120 a year are needed of the piece that ties a guide robot's upright column to its deck.

Positions are from the centre of the bolt pattern; the front is -y.
- Below: a flat deck with M8 bolts on a 160 mm square.
- Above: two 30 mm square steel tubes, welded on at x ±45, y -15. Their lowest side hole is 49 mm up, and the welded column is washed before coating.
- Also above: a 110 x 80 mm circuit board centred at y 50, on M3 spacers on a 100 x 70 mm pattern, with 5 mm studs.
- Load: a visitor's push of 66 N, 925 mm above the deck, from any side.
- Indoor use.

The push makes 66 x 925 = 61,050 N mm. The plate has to carry that from the tubes out to the bolts, and it is welded to steel, so S235 is the natural choice.

At 186 mm square and 6 mm thick its section is 186 x 36 / 6 = 1,116 mm³. Even if one side took the whole moment, the stress would be 55 MPa. The thickness also gives the 5 mm spacer studs a full thread, so the board needs no nuts underneath.

The outline leaves 13 mm from each bolt's centre to the edge. It is laser cut, with 9 mm bolt holes and 12 mm corners, and the four M3 holes are then tapped in a jig. A 10 mm hole under each tube drains the wash that would otherwise stand below the lowest side hole.

CAD program (CadQuery, mm):

```python
"""Column foot."""

import cadquery as cq

COLUMN_X = 45
COLUMN_Y = -50
FOOT, FOOT_T, FOOT_Y, FOOT_BOLTS = 186, 6, -35, 160
CHASSIS_BOARD = (110, 80)
CHASSIS_AT = (0, 15)
CLEAR = {3: 3.4, 4: 4.5, 5: 5.5, 6: 6.6, 8: 9}


def grid(width, height, x=0, y=0):
    return [(x + i * width / 2, y + j * height / 2) for i in (-1, 1) for j in (-1, 1)]


def board_holes(size, x=0, y=0):
    return grid(size[0] - 10, size[1] - 10, x, y)


def make_column_foot():
    return (
        cq.Workplane("XY")
        .box(FOOT, FOOT, FOOT_T, centered=(True, True, False))
        .edges("|Z")
        .fillet(12)
        .faces(">Z")
        .workplane(origin=(0, 0, FOOT_T))
        .pushPoints(grid(FOOT_BOLTS, FOOT_BOLTS))
        .hole(CLEAR[8])
        .pushPoints([(s * COLUMN_X, COLUMN_Y - FOOT_Y) for s in (-1, 1)])
        .hole(10)  # vents for the tubes
        .pushPoints(board_holes(CHASSIS_BOARD, CHASSIS_AT[0], CHASSIS_AT[1] - FOOT_Y))
        .hole(3)
    )


result = make_column_foot()
```
